- The middle one of three driven ribs inside a soft silicone fin.
- Datum: the servo shaft's axis; outboard is positive.
- It is clamped on an aluminium arm between 13 and 33 mm out, by M3 screws at 18 and 28 mm. Ray and packing together fill 4.5 mm, centred on the axis.
- Out to 26.5 mm it passes between two fixed hoods, which leave 21.5 mm.
- From 36 mm out it follows a line swept 24° aft, and supports the fin to 210 mm outboard.
- The skin is moulded to suit it and bonded on. The skin pulls inboard with about 35 N.
- The drive can stall at 4.9 N m.
- Ten a year, for use in chlorinated water.

The fin should stay thin, so the ray is a flat strip, 2.5 mm thick. Its root is 18 mm wide, as much as the hoods allow with some clearance.

The weakest section is at a 3.4 mm screw hole: 4,900 / (14.6 × 2.5² / 6) = 322 MPa if the clamp carried nothing. 6061 would yield there; 7075 bears about 500 MPa. Bare 7075 would pit in chlorinated water, so the ray is anodised after routing. Carbon would be lighter, but in pool water it would corrode the aluminium arm wherever a screw links the two. Routing from sheet gives the outline without a die.

The blade tapers from 18 to 6 mm, because bending falls toward the tip, and ends in a full round that won't cut the silicone. Fillets of 30 mm radius ease the 24° bend.

Four 3 mm holes, 12 mm apart near the tip, let adhesive join the skin's two faces through the ray. They lie where bending is low and keep the skin from creeping along it.

CAD program (FreeCAD, mm):

```python
"""Middle ray."""

import math
import FreeCAD as App
import Part
from FreeCAD import Vector

RAYS = {"Front": (284, 3), "Middle": (214, 2.5), "Rear": (159, 2.5)}  # length, thickness
RAY_ROOT, RAY_KNEE, RAY_W, RAY_TIP_W, SWEEP = 13, 36, 18, 6, 24
RAY_HOLES = (18, 28)
KEY_D, KEY_PITCH, KEYS = 3, 12, 4
CLEAR = {3: 3.4, 4: 4.5, 8: 8.2}  # clearance holes


def swept(along, across=0):
    """A point on a ray beyond its knee."""
    c, s = math.cos(math.radians(SWEEP)), math.sin(math.radians(SWEEP))
    return Vector(RAY_KNEE + along * c - across * s, along * s + across * c, 0)


def blade_length(length):
    """From a ray's knee to the centre of its round tip."""
    return length - (RAY_KNEE - RAY_ROOT) - RAY_TIP_W / 2


def ray(length, thickness):
    """A flat ray: a straight root on the arm, and a tapered blade swept aft, with key holes toward its tip, where it is bent least."""
    reach, half = blade_length(length), RAY_W / 2
    knee = half * math.tan(math.radians(SWEEP / 2))
    sides = Part.makePolygon([
        swept(reach, RAY_TIP_W / 2),
        Vector(RAY_KNEE - knee, half, 0),
        Vector(RAY_ROOT, half, 0),
        Vector(RAY_ROOT, -half, 0),
        Vector(RAY_KNEE + knee, -half, 0),
        swept(reach, -RAY_TIP_W / 2),
    ])
    tip = Part.Arc(swept(reach, -RAY_TIP_W / 2), swept(reach + RAY_TIP_W / 2), swept(reach, RAY_TIP_W / 2))
    plan = Part.Face(Part.Wire(sides.Edges + [tip.toShape()]))
    plan.translate(Vector(0, 0, -thickness / 2))
    part = plan.extrude(Vector(0, 0, thickness))

    upright = [e for e in part.Edges if e.BoundBox.ZLength > thickness / 2]
    part = part.makeFillet(30, [e for e in upright if abs(e.CenterOfMass.x - RAY_KNEE) < half])
    upright = [e for e in part.Edges if e.BoundBox.ZLength > thickness / 2]
    part = part.makeFillet(2, [e for e in upright if abs(e.CenterOfMass.x - RAY_ROOT) < 0.01])

    below = Vector(0, 0, -thickness)
    holes = [Part.makeCylinder(CLEAR[3] / 2, 2 * thickness, Vector(x, 0, 0) + below) for x in RAY_HOLES]
    holes += [Part.makeCylinder(KEY_D / 2, 2 * thickness, swept(reach - (k + 0.5) * KEY_PITCH) + below) for k in range(KEYS)]
    return part.cut(holes)


result = ray(*RAYS["Middle"])
Part.show(result)
```
